- Keeps the two halves of a robot's tower housing flush where they meet at the sides.
- The halves are 3 mm ABS, with a 1 mm gap between them. Inside, at the seam, the walls are 302 mm apart; they run nearly straight there and curve in gently to front and rear.
- Two per side, centred 1,060 and 1,280 mm above the floor.
- The rear half is pulled straight back for service, and must slide home again blind.
- Someone pushing at the seam can bring about 120 N before the robot tips.
- Painted outside, hidden inside; 800 a year.

A thin free edge gives way under a hand, and its neighbour then stands proud. A strip behind the seam prevents that, if it is fixed to one half and free under the other. I bond it inside the front half, so the rear half can still slide off. It holds up the rear half only: if the front half is pushed in, the strip goes with it and the rear stands proud. There the front half has just its own stiffness. Its edge is 34 mm from the corner of the tower's face, and ABS has a modulus of about 2,300 MPa, so 120 N over a hand's width of 100 mm bend it in by 120 × 34³/(3 × 2,300 × 100 × 3³/12) = 3 mm. That isn't flush.

It is 60 mm high and 24 mm wide, half on each side of the seam, and 2 mm thick. It follows the wall's inner curve with 0.2 mm for the glue, so the rear half lies flush on it. Vacuum forming in ABS gives that curve from a simple tool, and the strip bonds well to a housing of the same plastic.

At worst the whole 120 N bears where its free side turns in, 8.5 mm from the front half: 1,020/(60 × 2²/6) = 26 MPa. ABS yields at about 40, so 2 mm is enough. The strip is symmetrical top to bottom, and the same piece serves left and right when turned over.

A strip that follows the wall to its end can't be trusted to let the rear half slide home blind. Its square free edge lies only 0.7 mm inside the edge of the arriving wall, and a formed wall of this size can easily be 1 mm out. So the last 4 mm of the free side are turned in by 2 mm, which the same tool forms. The free edge then lies 2.5 mm inside the arriving wall, and the slope leads the wall on.

Two per side don't keep the halves flush when the front one is pushed. Two more of the same piece must be bonded inside the rear half on each side, 80 mm below these, and turned round so that their free sides lie under the front half. They come off and slide home with the rear half, and make it 1,600 a year. The model doesn't show these yet: it still has only a strip bonded inside the front half.

The model, in CadQuery:

```python
"""Seam tongue. Bonded inside the tower's front, across the seam: the rear slides over it, and lies flush. Its free side is turned in at the end, to lead the rear on.
Drawn on the tower's +x side, with the tower's axis at the origin, the seam at y = 0 and the front toward -y; z = 0 is the strip's middle, not the floor"""

import math
import cadquery as cq

WALL, BOND_LINE = 3, 0.19  # all formed shells, and the glue on them
BODY_R = 136
CREASE = (154, (149, 169), 2.6)  # where the tower's upright wall begins: half width, depth: front, rear, and fullness
TONGUE = (60, 24, 2)
TONGUE_LEAD = (4, 2)  # the end of its free side that is turned in: its width, and how far in it goes
FRONT, REAR = -1, 1


def sin(degrees):
    return math.sin(math.radians(degrees))


def cos(degrees):
    return math.cos(math.radians(degrees))


def half_curve(a, b, n, side):
    """Half of a section, from +x round the front or rear to -x. Full sections lean in a little from the seam, for draft."""
    lean = 0.06 * (n - 2) * b
    points = []
    for k in range(17):
        c, s = cos(k * 180 / 16), abs(sin(k * 180 / 16))
        r = (abs(c) ** n + s ** n) ** (-1 / n)
        points.append(cq.Vector((a - lean * r * s) * r * c, side * b * r * s, 0))
    ways = [cq.Vector(-lean, way * side * b, 0) * (math.pi / 16) for way in (1, -1)]
    return cq.Edge.makeSpline(points, tangents=ways, parameters=list(range(17)), scale=False)


def fuller(n, a, wall):
    """The fullness of a section's inside, so that its wall is as thick in the corners as at the sides."""
    return n + 2 * wall / a * n * n * (1 - 2 ** (1 / n - 0.5))


def tower_plan(wall):
    """The outline of the room inside the tower's upright wall."""
    a, depths, n = CREASE
    return cq.Wire.assembleEdges(
        [half_curve(a - wall, b - wall, fuller(n, a, wall), side) for side, b in zip((FRONT, REAR), depths)]
    )


length, width, thick = TONGUE
lead, turn = TONGUE_LEAD

# the upper half of the strip, up to the lead-in
strip = (
    cq.Workplane("XY")
    .newObject([tower_plan(WALL + BOND_LINE), tower_plan(WALL + BOND_LINE + thick)])
    .toPending()
    .extrude(length / 2)
    .intersect(
        cq.Workplane("XY")
        .box(2 * BODY_R, width - lead, length, centered=False)
        .translate((0, -width / 2, 0))
    )
)

inner, outer = sorted(strip.faces("<Z").vertices(">Y").vals(), key=lambda v: v.X)  # where the lead-in begins
lead_in = (
    cq.Workplane("XY")
    .polyline([
        (inner.X, inner.Y),
        (outer.X, outer.Y),
        (outer.X - turn, outer.Y + lead),
        (inner.X - turn, inner.Y + lead),
    ])
    .close()
    .extrude(length / 2)
)

result = strip.union(lead_in).mirror("XY", union=True)
```
